Three crankshafts in each robot joint reducer, 1,800 a year, swing two discs in opposite phase, 2.5 mm either side of the crank's axis. From the crank's front end, taper bearings of 30 mm bore sit at 0 to 25 and 69 to 94 mm, with 2 mm washers inside them, and the discs take 27 to 47 and 47 to 67; their rollers run directly on the crank at 52 mm diameter. A planet gear with an 18-tooth internal spline, module 1.5 and 25 degrees, sits at 94 to 122 and brings in up to 107 Nm; a cover wall stands at 128. Each disc pushes with up to about 40 kN at peak. All three cranks must agree in phase, since they share the discs.

The rollers need a hard track and the spline a tough core, so the crank is 16MnCr5, turned from bar, with only the eccentrics case-hardened. Journals and eccentrics are then ground.

Phase is the difficult part. A 5 mm index hole in the front end, 9 mm off the axis, clocks the piece when the eccentrics are turned, when the spline is hobbed and again on the grinder. That one datum keeps the eccentrics within a 0.007 mm position zone.

Between the eccentrics a relief 2 mm wide goes down to 44 mm diameter, below both of them, so the grinding wheel can run out. The journals are 30.015 mm, a press fit. Behind them the shaft necks down to 22.5 mm before the spline; 107 Nm there makes 48 MPa of torsion. A circlip groove behind the gear keeps it on. The crank ends at 126 mm, 2 mm short of the cover.

The model, in build123d:

```python
"""Crankshaft. z runs back along its axis, with the front end at 27 and the spline's end at 153."""

import math
from build123d import *

BREAK = 0.5  # usual chamfer of a turned edge
LEAD = 1  # lead-in of seats and bores
MOUTH = 0.3  # chamfer of drilled holes
CORNER, NECK = -0.5, -1  # in a section, a negative edge is a radius
M5 = {30: 0.015, 60: 0.02, 240: 0.035}  # over size of a bearing's seat on a shaft
DRILL_POINT = 140
THROW = 2.5
DISC_ROOM = 20
MIDDLE = 74  # where the two discs meet
DISCS_FRONT, DISCS_BACK = MIDDLE - DISC_ROOM, MIDDLE + DISC_ROOM
WASHER_T = 2
ROOM_FRONT, ROOM_BACK = DISCS_FRONT - WASHER_T, DISCS_BACK + WASHER_T  # outer faces of the washers, where the taper bearings begin
ECCENTRIC_D, ECCENTRIC_EDGE, CRANK_CORE_D, WAIST_D, WAIST_W = 52, 0.3, 36, 44, 2
PLANET_TEETH = 72
PLANET_BACK = 149
SPLINE_TEETH = PLANET_TEETH // 4  # four gear teeth to each spline tooth: a planet is in time with its crank whichever way it goes on
SPLINE_MODULE = 1.5
SPLINE_PRESSURE = 25
SPLINE_D = 29
SPLINE_NECK_D = 22.5
SPLINE_FRONT, CRANK_BACK, CENTRE_D = 133, 153, 5
INDEX_D, INDEX_DEPTH, INDEX_R = 5, 6, 9  # H7, in the crank's front end: the one datum for both eccentrics and the spline
CRANK_BEARING = dict(bore=30, od=62, width=25, cone=25, cup=19.5, roller=7.5, rollers=16, angle=14, lean=12)  # 33206
JOURNAL_D = CRANK_BEARING["bore"] + M5[CRANK_BEARING["bore"]]
CRANK_FRONT, PLANET_HUB = ROOM_FRONT - CRANK_BEARING["cone"], ROOM_BACK + CRANK_BEARING["cone"]
PLANET_CLIP = dict(t=1.5, groove=27.6, slot=1.6, lug=4.8, wide=3.4, hole=2, gap=4.2)
CRANKSHAFT = [
    (0, CRANK_FRONT), (JOURNAL_D, CRANK_FRONT, LEAD), (JOURNAL_D, DISCS_FRONT, CORNER), (CRANK_CORE_D, DISCS_FRONT), (CRANK_CORE_D, DISCS_BACK),
    (JOURNAL_D, DISCS_BACK, CORNER), (JOURNAL_D, PLANET_HUB - BREAK, BREAK), (SPLINE_NECK_D, PLANET_HUB - BREAK, NECK), (SPLINE_NECK_D, SPLINE_FRONT, NECK),
    (SPLINE_D, SPLINE_FRONT), (SPLINE_D, CRANK_BACK, BREAK), (0, CRANK_BACK)]
PLANET_GROOVE = (PLANET_CLIP["groove"], PLANET_BACK, PLANET_CLIP["slot"])
ECCENTRICS = [(THROW, DISCS_FRONT), (-THROW, MIDDLE)]  # offset along x, front face
ON_BASE = (Align.CENTER, Align.CENTER, Align.MIN)


def polar(radius, angle):
    return radius * math.cos(math.radians(angle)), radius * math.sin(math.radians(angle))


def half_section(corners):
    """The face to revolve about z, with its chamfers and radii."""
    with BuildSketch(Plane.XZ) as section:
        Polygon(*[(d / 2, z) for d, z, *_ in corners], align=None)
        for d, z, edge in (c for c in corners if len(c) == 3):
            corner = section.vertices().sort_by_distance((d / 2, z))[0]
            if edge > 0:
                chamfer(corner, edge)
            else:
                fillet(corner, -edge)
    return section.sketch


def groove_section(groove, from_d):
    floor, front, width = groove
    return half_section([(floor, front), (from_d, front), (from_d, front + width), (floor, front + width)])


def hole(steps, mouth=0, point=False):
    """A hole's room, from its mouth along +z: steps of (diameter, depth), a chamfer at the mouth, and a drill's point."""
    corners, z = [(0, 0), (steps[0][0] + 2 * mouth, 0)] if mouth else [(0, 0)], mouth
    for d, depth in steps:
        corners += [(d, z), (d, depth)]
        z = depth
    tip = steps[-1][0] / 2 / math.tan(math.radians(DRILL_POINT / 2)) if point else 0
    with BuildPart() as room:
        revolve(half_section([*corners, (0, z + tip)]), axis=Axis.Z)
    return room.part


def from_behind(places):
    return [Location(p, (180, 0, 0)) for p in places]


def polar_copies(line, count):
    return [edge.rotate(Axis.Z, k * 360 / count) for k in range(count) for edge in line.edges()]


def involute_outline(module, teeth, pressure, root_d, tip_d, thin):
    """Involute teeth, the first on +x, thinned by so much on the pitch circle."""
    pitch = module * teeth / 2
    base = pitch * math.cos(math.radians(pressure))

    def half_angle(r):
        lean, at_pitch = math.acos(base / r), math.radians(pressure)
        return math.degrees((math.pi * module / 2 - thin) / (2 * pitch) + math.tan(at_pitch) - at_pitch - math.tan(lean) + lean)

    foot = max(root_d / 2 + module / 6, base)
    flank = [(r, half_angle(r)) for r in (foot + (tip_d / 2 - foot) * k / 4 for k in range(5))]
    step = 360 / teeth
    with BuildLine() as tooth:
        Spline(*[polar(r, -half) for r, half in flank])
        ThreePointArc(polar(tip_d / 2, -flank[-1][1]), (tip_d / 2, 0), polar(tip_d / 2, flank[-1][1]))
        Spline(*[polar(r, half) for r, half in reversed(flank)])
        ThreePointArc(polar(foot, flank[0][1]), polar(root_d / 2, step / 2), polar(foot, step - flank[0][1]))
    with BuildSketch() as outline:
        make_face(polar_copies(tooth.line, teeth))
    return outline.sketch


def gap_outline(module, teeth, pressure, blank_d, thin):
    """What a hob takes out of a blank."""
    with BuildSketch() as gaps:
        Circle(blank_d / 2 + module)
        add(involute_outline(module, teeth, pressure, module * (teeth - 2.5), blank_d + module / 5, thin), mode=Mode.SUBTRACT)
    return gaps.sketch


centre = half_section([(0, 0), (CENTRE_D, 0), (0, CENTRE_D / 2)])
with BuildPart() as centre_hole:
    revolve(centre, axis=Axis.Z)
with BuildPart() as crank:
    revolve(half_section(CRANKSHAFT), axis=Axis.Z)
    for offset_x, front in ECCENTRICS:
        with Locations((offset_x, 0, front)):
            Cylinder(ECCENTRIC_D / 2, DISC_ROOM, align=ON_BASE)
    rims = crank.edges().filter_by(GeomType.CIRCLE).filter_by(lambda e: abs(e.radius - ECCENTRIC_D / 2) < 0.01).sort_by(Axis.Z)
    chamfer([rims[0], rims[-1]], ECCENTRIC_EDGE)
    with BuildSketch(Plane.XZ):  # relief between the eccentrics
        with Locations((WAIST_D / 2, MIDDLE)):
            SlotOverall(ECCENTRIC_D / 2, WAIST_W, align=(Align.MIN, Align.CENTER))
    revolve(axis=Axis.Z, mode=Mode.SUBTRACT)
    revolve(groove_section(PLANET_GROOVE, JOURNAL_D), axis=Axis.Z, mode=Mode.SUBTRACT)
    gaps = gap_outline(SPLINE_MODULE, SPLINE_TEETH, SPLINE_PRESSURE, SPLINE_D, 0)
    extrude(Plane.XY.offset(SPLINE_FRONT - 1) * gaps, amount=CRANK_BACK - SPLINE_FRONT + 1, dir=(0, 0, 1), mode=Mode.SUBTRACT)
    with Locations((0, 0, CRANK_FRONT), *from_behind([(0, 0, CRANK_BACK)])):
        add(centre_hole.part, mode=Mode.SUBTRACT)
    with Locations((INDEX_R, 0, CRANK_FRONT)):
        add(hole([(INDEX_D, INDEX_DEPTH)], MOUTH, point=True), mode=Mode.SUBTRACT)

result = crank.part
```
